The lower end of an open lift belt must be gripped and drawn up toward a fixed arm 8 mm above, by up to those 8 mm, to tension it. The belt is 10 mm wide with a 0.65 mm back and 2 mm pitch teeth facing rearwards; from its centreline, the arm has captive M3 nuts 6.5 mm in front and behind, the mast's side lies 11 mm to one side, and the belt's return run passes 20.5 mm behind. Pull reaches 114 N, the whole part rides up and down with the carriage indoors, and 300 are needed a year.

To pull straight, the two tension screws stand in the belt's own plane, one each side of it, and share 114 N as 57 N each. They enter from below, so the belt's pull keeps the part seated on their heads.

The body is a plain block, 22 × 20.5 × 10 mm. It clears the mast by 2.5 mm and the return run's teeth by about 8.

The belt slides in from the side, through a slit 0.8 mm wide with grooves at the belt's 2 mm pitch, so the teeth take the pull and not friction. A tapping screw crosses the slit beside the belt, with a clearance hole on one side and a 2.3 mm pilot on the other, and draws it shut.

It is printed in PETG, standing on its 22 × 10 mm side at the slit's closed end: the slit and its grooves then run straight up through the layers and need no support. Printed flat, each groove would leave a ledge overhanging by 0.75 mm. A solid 10 mm block would sink in a mould.

CAD program (CadQuery, mm):

```python
"""Belt tensioner. Holds the belt's lower end; two screws, one each side of the belt, draw it up toward the arm, and the belt's pull keeps it on their heads.
The origin lies off the part: the belt's centreline runs up z at x = BELT_X, y = BELT_Y; +x is forward, and the part's underside lies on z = 0."""

from math import pi
import cadquery as cq

CELL = 48
SCREW_HOLE = 3.5
M3_CLEAR = 3.4
TAPPING_PILOT = 2.3
MAST_X = 85
PULLEY_TEETH, BELT_PITCH, BELT_WIDTH, BELT_THICK, BELT_TOOTH, BELT_Y = 32, 2, 10, 0.65, (0.75, 1.25), 35  # GT2
PULLEY_RADIUS = PULLEY_TEETH * BELT_PITCH / (2 * pi) - 0.25
ARM_THICK, ARM_Y, ARM_SCREW_Y = 10, (26.5, 47), 43
BELT_X = MAST_X + PULLEY_RADIUS + BELT_THICK / 2
TENSIONER_LENGTH = 22
ARM_JAW, TENSION_SCREWS = BELT_X - TENSIONER_LENGTH / 2, [(BELT_X + x, BELT_Y) for x in (-6.5, 6.5)]


def belt_grip():
    """The room of one end of the belt: a toothed slit, and the screw that draws it shut."""
    slit = (
        cq.Workplane(origin=(MAST_X + PULLEY_RADIUS - 0.05, BELT_Y - BELT_WIDTH / 2 - 0.3, 0))
        .box(BELT_THICK + 0.15, CELL, ARM_THICK, centered=False)
        .pushPoints([
            (-BELT_TOOTH[0], 0, 0.5 + BELT_PITCH * k - BELT_TOOTH[1])
            for k in range(ARM_THICK // BELT_PITCH + 1)
        ])
        .box(BELT_TOOTH[0], CELL, BELT_TOOTH[1], centered=False)
    )
    screw = cq.Workplane("YZ", origin=(ARM_JAW, ARM_SCREW_Y, ARM_THICK / 2))
    clearance = screw.circle(M3_CLEAR / 2).extrude(TENSIONER_LENGTH / 2)
    pilot = screw.circle(TAPPING_PILOT / 2).extrude(TENSIONER_LENGTH)
    return slit.union(clearance).union(pilot)


tension_holes = cq.Workplane().pushPoints(TENSION_SCREWS).circle(SCREW_HOLE / 2).extrude(ARM_THICK)

result = (
    cq.Workplane(origin=(ARM_JAW, ARM_Y[0], 0))
    .box(TENSIONER_LENGTH, ARM_Y[1] - ARM_Y[0], ARM_THICK, centered=False)
    .cut(belt_grip())
    .cut(tension_holes)
)
```
